A carrying case hangs from a swinging handle with an eye at each end. This part holds one eye to the case's front wall. Lengths are from the middle of the eye along the wall, heights from the wall's face.

- Eye: 13.5 mm wide, with a 4.5 mm radius round its axis, which is 10.5 mm high
- Handle's cover: leatherette over foam; it starts 4.5 mm from the axis and reaches 5.7 mm to each side of the handle's middle plane there, 5.8 mm at the mount's edge
- Pin: slotted spring pin, ISO 8752, 3 × 24 mm; it must be possible to drive it out to change the handle
- Wall: 26 mm high, with the eye at mid-height
- Two M3 screws come through the wall from inside and stand 5.2 mm proud, 10.3 mm toward the handle's middle and 12.5 mm away from it
- The handle swings 90° either way from straight out
- Load: 50 N straight out from the wall
- It is on show and is touched by hands
- Quantity: 10,000 a year

The eye needs support on both sides, so the mount is a fork. It is die-cast in zinc with its seat on the parting, then drilled, tapped, polished and plated with copper and nickel.

The slot is 14 mm wide at its floor, 0.25 mm clear on each side of the eye, and widens outward with 2° of draft. The handle's cover sets the height of the floor, not the eye. A floor 5.5 mm high would leave 0.5 mm under the eye as it turns, but it would be 5 mm from the axis; at 90° the cover reaches 5.7 mm toward the wall, and the padding would be pressed in by 0.7 mm. So the floor is 4.3 mm high, 6.2 mm from the axis. That leaves 0.4 mm under the cover at the mount's edge, where it reaches 5.8 mm, and 1.7 mm under the eye.

One screw goes up into each cheek. The outer cheek sweeps down to a longer foot, so the seat is 33 mm long and 12 mm wide. The M3 threads are 6.5 mm deep for screws that enter 5.2 mm. Their drillings stop at 7.3 mm, leaving 1.7 mm of zinc below the pin's hole.

That hole is 3 mm and goes right through both cheeks, so a punch can push the pin out. The larger screw load is 50 × 12.5 / 22.8 = 27 N.

The part in FreeCAD (millimetres):

```python
"""Handle mount."""

import FreeCAD as App
import Part
from FreeCAD import Vector
from math import radians, sqrt, tan

HANDLE_OUT = 10.5
DRAFT = 2
MOUNT_IN, MOUNT_FOOT, MOUNT_TOP, MOUNT_H, MOUNT_W = 13.5, 19.5, 11, 15.5, 12
MOUNT_NOSE, MOUNT_SWEEP, MOUNT_EDGE, FORK_W, FORK_FLOOR = 4, 40, 0.8, 14, 4.3  # the floor clears the handle's padded cover at 90°
MOUNT_HOLES = (-10.3, 12.5)
BOLT_D = 3
TAP_DEPTH, TAP_DRILL, TAP_DRILL_DEPTH = 6.5, 2.5, 7.3
PIN_D = 3


def mount_casting():
    """A fork that stands on z = 0; its outer cheek sweeps down to a long foot."""
    lean = tan(radians(DRAFT))
    top = MOUNT_W / 2 - lean * MOUNT_H
    x = -2 * MOUNT_FOOT
    outline = Part.makePolygon([
        Vector(x, -MOUNT_W / 2, 0),
        Vector(x, MOUNT_W / 2, 0),
        Vector(x, top, MOUNT_H),
        Vector(x, -top, MOUNT_H),
        Vector(x, -MOUNT_W / 2, 0),
    ])
    end = Part.Face(outline).extrude(Vector(4 * MOUNT_FOOT, 0, 0))
    nose = [
        e for e in end.Edges
        if e.BoundBox.XLength > 1 and e.CenterOfMass.z > MOUNT_H - 0.1
    ]
    end = end.makeFillet(MOUNT_NOSE, nose)

    sweep_top = Vector(MOUNT_TOP, -MOUNT_W, MOUNT_H + 1)
    sweep_foot = Vector(MOUNT_FOOT, -MOUNT_W, 0)
    chord = sweep_foot - sweep_top
    sagitta = MOUNT_SWEEP - sqrt(MOUNT_SWEEP**2 - (chord.Length / 2) ** 2)
    outward = Vector(-chord.z, 0, chord.x).normalize()
    sweep_mid = (sweep_top + sweep_foot) * 0.5 + outward * sagitta
    sweep = Part.Arc(sweep_top, sweep_mid, sweep_foot).toShape()
    rest = Part.makePolygon([
        sweep_foot,
        Vector(-MOUNT_IN, -MOUNT_W, 0),
        Vector(lean * MOUNT_H - MOUNT_IN, -MOUNT_W, MOUNT_H + 1),
        sweep_top,
    ])
    side = Part.Face(Part.Wire([sweep] + rest.Edges)).extrude(Vector(0, 2 * MOUNT_W, 0))

    mount = end.common(side).removeSplitter()
    faces = sorted(mount.Faces, key=lambda f: f.CenterOfMass.x)
    end_edges = [
        e for e in faces[0].Edges + faces[-1].Edges if e.CenterOfMass.z > 0.1
    ]
    mount = mount.makeFillet(MOUNT_EDGE, end_edges)

    fork_top = FORK_W / 2 + lean * MOUNT_H
    outline = Part.makePolygon([
        Vector(FORK_W / 2, -MOUNT_W, FORK_FLOOR),
        Vector(fork_top, -MOUNT_W, FORK_FLOOR + MOUNT_H),
        Vector(-fork_top, -MOUNT_W, FORK_FLOOR + MOUNT_H),
        Vector(-FORK_W / 2, -MOUNT_W, FORK_FLOOR),
        Vector(FORK_W / 2, -MOUNT_W, FORK_FLOOR),
    ])
    fork = Part.Face(outline).extrude(Vector(0, 2 * MOUNT_W, 0))
    corners = [
        e for e in fork.Edges
        if e.BoundBox.YLength > 1 and e.CenterOfMass.z < FORK_FLOOR + 0.1
    ]
    fork = fork.makeFillet(0.5, corners)

    def on_fork_rim(edge):
        """The fork's outline on the sides and over the top, without the lines across its floor."""
        c = edge.CenterOfMass
        in_fork = abs(c.x) < FORK_W / 2 + 1 and c.z > FORK_FLOOR - 0.1
        return in_fork and (abs(c.y) > 1 or c.z > MOUNT_H - 0.1)

    mount = mount.cut(fork).removeSplitter()
    return mount.makeFillet(MOUNT_EDGE, [e for e in mount.Edges if on_fork_rim(e)])


holes = []  # M3
for x in MOUNT_HOLES:
    holes.append(Part.makeCylinder(BOLT_D / 2, TAP_DEPTH, Vector(x, 0, 0)))
    holes.append(Part.makeCylinder(TAP_DRILL / 2, TAP_DRILL_DEPTH, Vector(x, 0, 0)))
pin = Part.makeCylinder(  # right through, so that the pin can be driven out
    PIN_D / 2, 4 * MOUNT_FOOT, Vector(-2 * MOUNT_FOOT, 0, HANDLE_OUT), Vector(1, 0, 0)
)

result = mount_casting()
for tool in holes + [pin]:
    result = result.cut(tool)
result = result.removeSplitter()
Part.show(result)
```
